- Runs round the back of the wearer's hips and joins both legs of an exoskeleton to its spine and backpack. It is worn, so mass counts. Ten a year.
- Datum: x from the middle, y rearward from the hip axis, z up from the spine head's top face.
- Spine head below: y 122 to 142, M8 threads at x ±14, y 132.
- Backpack floor lies on top at z 40, behind y 126; M6 screws at x ±45 and ±110, y 145.
- Back post against a forward face at y 122; M6 at x 0, z 10 and 28.
- Hip brackets on side faces at x ±210: M6 at y 26 and 44, z 9 and 31; 6 mm dowels at y 20 and 48, z 20.
- Wearer's room: 370 mm wide to y 50, 250 mm to y 120.
- Load at either side face: 765 N upward, 166 N·m sideways tilt, 96 N·m pitch.

The sideways tilt twists the arms that run forward, so they need a compact section. At 22 × 40 mm, 166 N·m gives about 35 MPa of shear, low for 6061. The bow is milled from 40 mm plate in one piece, which puts all four interfaces on one part with no joints between them.

The outline follows the wearer: 376 mm clear at the hips, slanting in to a back bar 38 mm deep. Two pockets of 47 × 28 mm are cut into that bar from below. They leave 5 mm walls and a 5 mm top, and save about 0.24 kg. They stop short of the backpack's threads on either side.

The two M8 heads sink 9 mm into the top, because the backpack's floor lies over them. The brackets' screws have thread through the full 22 mm of the arm, and dowels beside them take the shear.

Hands meet the rims of the top and underside on a worn part, and milling would leave them sharp, so they are chamfered 0.3 mm. So are the pockets' mouths, which fingers reach from below.

The model, in build123d:

```python
"""Pelvis bow. Here z runs up from the floor: the brief's z 0, the spine head's top face, is at 1000."""

import math
from build123d import *

LEG_X = 217  # plane of each leg
PITCH = {3: 0.5, 4: 0.7, 5: 0.8, 6: 1, 8: 1.25}
CLEAR = {3: 3.4, 4: 4.5, 5: 5.5, 6: 6.6, 8: 9}
PIN_PRESS = 0.03
EDGE_BREAK = 0.3  # chamfer on the rims that a hand meets
HORN_WEB = (-7, 10)
BOW_Z, BOW_Y, BOW_INNER, BOW_FRONT = (1000, 1040), (122, 160), 188, 14
BOW_OUTER, BOW_KNEES = LEG_X + HORN_WEB[0], (128, 52)
HORN_SCREWS = [(y, z) for y in (26, 44) for z in (1009, 1031)]
HORN_DOWEL = 6
HORN_DOWELS = [(20, 1020), (48, 1020)]
HEAD_BOLTS = [(-14, 132), (14, 132)]
BACK_POST_SCREWS = (1010, 1028)
PAN_BOLTS = [(x, 145) for x in (-110, -45, 45, 110)]
LOW = (Align.CENTER, Align.CENTER, Align.MIN)
CUT = Mode.SUBTRACT
SIDE = Plane.YZ  # sketch (y, z), along +x
FRONT = Plane.XZ  # sketch (x, z), along -y


def outline(corners):
    """A face through corners (x, y) or (x, y, radius)."""
    with BuildSketch(mode=Mode.PRIVATE) as sketch:
        area = sum(a[0] * b[1] - b[0] * a[1] for a, b in zip(corners, corners[1:] + corners[:1]))
        Polygon(*[c[:2] for c in (corners if area > 0 else corners[::-1])], align=None)
        for c in corners:
            if len(c) > 2 and c[2]:
                fillet(sketch.vertices().sort_by_distance((c[0], c[1], 0))[0], c[2])
    return sketch.sketch


def oblong(x0, y0, x1, y1, r=0):
    return outline([(x0, y0, r), (x1, y0, r), (x1, y1, r), (x0, y1, r)])


def slab(sketch, a, b, plane=Plane.XY, mode=Mode.ADD):
    """Extrudes a sketch from a to b along the plane's normal."""
    extrude([f.moved(plane.offset(a).location) for f in sketch.faces()], amount=b - a, dir=plane.z_dir, mode=mode)


def holes(d, spots, a, b, plane=Plane.XY, mode=CUT):
    """Round holes from a to b along the plane's normal."""
    with Locations(*[plane.location * Pos(x, y, min(a, b)) for x, y in spots]):
        Cylinder(d / 2, abs(b - a), align=LOW, mode=mode)


def tapped(m, spots, a, b, plane=Plane.XY):
    """Blind threads from the face at a to b, with the tap drill three pitches deeper."""
    holes(m, spots, a, b, plane)
    holes(round(m - PITCH[m], 1), spots, b, b + math.copysign(3 * PITCH[m], b - a), plane)


half = [(BOW_KNEES[0], BOW_Y[1], 40), (BOW_OUTER, BOW_KNEES[1] + 8, 14), (BOW_OUTER, BOW_FRONT, 2), (BOW_INNER, BOW_FRONT, 2), (BOW_INNER, BOW_KNEES[1], 20), (BOW_KNEES[0], BOW_Y[0], 20)]
pockets = oblong(54, 127, 101, 155, 7)
with BuildPart() as part:
    slab(outline(half + [(-x, y, r) for x, y, r in half[::-1]]), *BOW_Z)
    slab(pockets + pockets.mirror(Plane.YZ), BOW_Z[0], BOW_Z[1] - 5, mode=CUT)
    rims = part.edges().group_by(Axis.Z)
    chamfer(rims[0] + rims[-1], EDGE_BREAK)  # underside, with the pockets' mouths, and top
    holes(CLEAR[8], HEAD_BOLTS, *BOW_Z)
    holes(14, HEAD_BOLTS, BOW_Z[1] - 9, BOW_Z[1])
    tapped(6, PAN_BOLTS, BOW_Z[1], BOW_Z[1] - 13)
    tapped(6, [(0, z) for z in BACK_POST_SCREWS], -BOW_Y[0], -BOW_Y[0] - 14, FRONT)
    for side in (1, -1):
        holes(6, HORN_SCREWS, side * (BOW_INNER - 2), side * BOW_OUTER, SIDE)
        holes(HORN_DOWEL - PIN_PRESS, HORN_DOWELS, side * (BOW_INNER - 4), side * BOW_OUTER, SIDE)

result = part.part
```
